Inside a disinfection robot, pump, hoses and valves share a flat deck with 48 V electronics, and this part keeps leaks and spray on their side. Take the deck's top, its centre line and the robot's mid-axle line as datums: the wet units and their hoses reach in to about 130 mm right of the centre line and run from about 260 mm ahead to 505 mm behind, the electronics begin 90 mm right of the centre line, a plate lies 162.5 mm up, with an opening from 127 mm ahead to 431 mm behind and 189 mm to either side, and the rear skin stands 528.5 mm behind. The pump's hose to the fogger leaves through that opening and crosses above the electronics. The tank's hose joint hangs 142 mm right and 230 mm ahead, 135 to 163 mm up. Five 10 mm holes drain the deck on the wet side. The deck offers M4 nuts 123 mm right of the centre line, at 245 and 10 mm ahead and 235 and 490 mm behind; leads cross 75 mm up, at 262 and 90 mm ahead and 130 mm behind, in grommets for 30 mm holes, with 24 mm bores. It bears no load but its leads; 100 a year.

Only splashes and a few leads act on this part, so thin sheet is enough: 1.2 mm 5052 aluminium, laser-cut, bent once and powder-coated against disinfectant.

The upright face stands 112 mm right of the centre line, between the wet units and the boards. An 18 mm foot turns toward the wet side, over the deck's nuts, and has four 5 mm holes. It is bedded in sealant, so that liquid on the deck can't creep under it.

At 810 mm long it runs from 290 mm ahead to 520 mm behind, past the wet units at both ends. Its ends are open, and the deck's drains must take a leak before it runs round them. At a height of 120 mm, the tank's hose joint would hang 15 mm and more above its edge, and spray from there would pass to the electronics. So it is 155 mm high, which leaves a gap of 7.5 mm under the plate. The upper end of the tank's joint is still level with that gap, and under the plate's opening a jet aimed upward still clears the wall and can fall on the boards. So the hoses' designer is asked for a rubber boot over each of the five hose joints on the wet side, one at the tank, two at the pump and two at the valves' manifold, and to keep the hose above the boards in one length. Each boot is 40 mm long and 30 mm across at most, grips the 20 mm hose and covers its clip and its end. The three 30 mm holes have their lower edges 60 mm above the deck, well over any puddle. Their grommets alone would stay mostly open round leads of about 5 mm and let spray through, so each bore is closed with a slit plug of closed-cell foam, 26 mm across and 15 mm long, once its leads are laid. The upper corners are rounded to 10 mm.

The part in build123d (millimetres):

```python
"""Splash wall. Parts pump, hoses and manifold from the electrics; its foot is bedded in sealant.

Drawn in the robot's frame: z runs up from the ground, and the deck's top is at FLOOR, 404.5. x = 0 is the centre line, with the right side at -x; y = 0 is the middle axle, with the front at -y.
"""

from build123d import *

X = Vector(1, 0, 0)
Z = Vector(0, 0, 1)
CUT = Mode.SUBTRACT
THIN = 1.2
HULL_TOP = 352
BEAM_H = 50
DECK_Z, DECK_T = HULL_TOP + BEAM_H, 2.5
FLOOR = DECK_Z + DECK_T
SPLASH_X, SPLASH_Y, SPLASH_H = -112, (-290, 520), 155  # covers all but the upper 8 of the tank's hose joint, and ends 7.5 under the plate
SPLASH_FEET = [(SPLASH_X - 11, y) for y in (-245, -10, 235, 490)]
SPLASH_WAYS = [(y, FLOOR + 75) for y in (-90, 130, -262)]  # pump lead; leads of mist maker and feed valve; level switch lead
GROMMET_HOLE = 30  # a slit foam plug closes each grommet's bore round its leads


def facing(point, way):
    """The place at point whose z axis runs along way."""
    return Plane(origin=point, z_dir=way).location


def bosses(d, points, way, length, mode=Mode.ADD):
    with Locations(*[facing(p, way) for p in points]):
        Cylinder(d / 2, length, align=(Align.CENTER, Align.CENTER, Align.MIN), mode=mode)


def holes(d, points, way, depth):
    bosses(d, points, way, depth, CUT)


def level(points, z):
    return [(x, y, z) for x, y in points]


def flank(points, x):
    return [(x, y, z) for y, z in points]


def outline(corners, plane=Plane.XY):
    """A sketch through corners (u, v) or (u, v, radius)."""
    turn = sum(a[0] * b[1] - b[0] * a[1] for a, b in zip(corners, [*corners[1:], corners[0]]))
    with BuildSketch(plane) as sketch:
        Polygon(*[c[:2] for c in (corners if turn > 0 else corners[::-1])], align=None)
        for u, v, radius in (c for c in corners if len(c) == 3):
            fillet(sketch.vertices().sort_by_distance((u, v, 0))[0], radius)
    return sketch.sketch


def folded(path, t, plane=Plane.XY):
    """The section of a sheet that lies left of path. Bends have an inner radius of t, unless a corner gives its outer radius."""
    ways = [(Vector(*b[:2]) - Vector(*a[:2])).normalized() for a, b in zip(path, path[1:])]
    near, far = [], []
    for corner, before, after in zip(path, [ways[0], *ways], [*ways, ways[-1]]):
        across = Vector(*corner[:2]) + Z.cross(before + after) * (t / (1 + before.dot(after)))
        outer = corner[2] if len(corner) == 3 else 2 * t
        turn = before.cross(after).Z
        radii = ((), ()) if abs(turn) < 1e-9 else ((outer,), (outer - t,)) if turn > 0 else ((outer - t,), (outer,))
        near.append((*corner[:2], *radii[0]))
        far.append((across.X, across.Y, *radii[1]))
    return outline(near + far[::-1], plane)


def front(y):
    """Sketch plane in x and z at y; it extrudes toward the front."""
    return Plane.XZ.offset(-y)


with BuildPart() as splash:
    extrude(folded([(SPLASH_X - 18, FLOOR), (SPLASH_X, FLOOR), (SPLASH_X, FLOOR + SPLASH_H)], THIN, front(SPLASH_Y[1])), SPLASH_Y[1] - SPLASH_Y[0])
    fillet(splash.edges().filter_by(Axis.X).group_by(Axis.Z)[-1], 10)
    holes(5, level(SPLASH_FEET, FLOOR), Z, THIN)
    holes(GROMMET_HOLE, flank(SPLASH_WAYS, SPLASH_X), -X, THIN)

result = splash.part
```
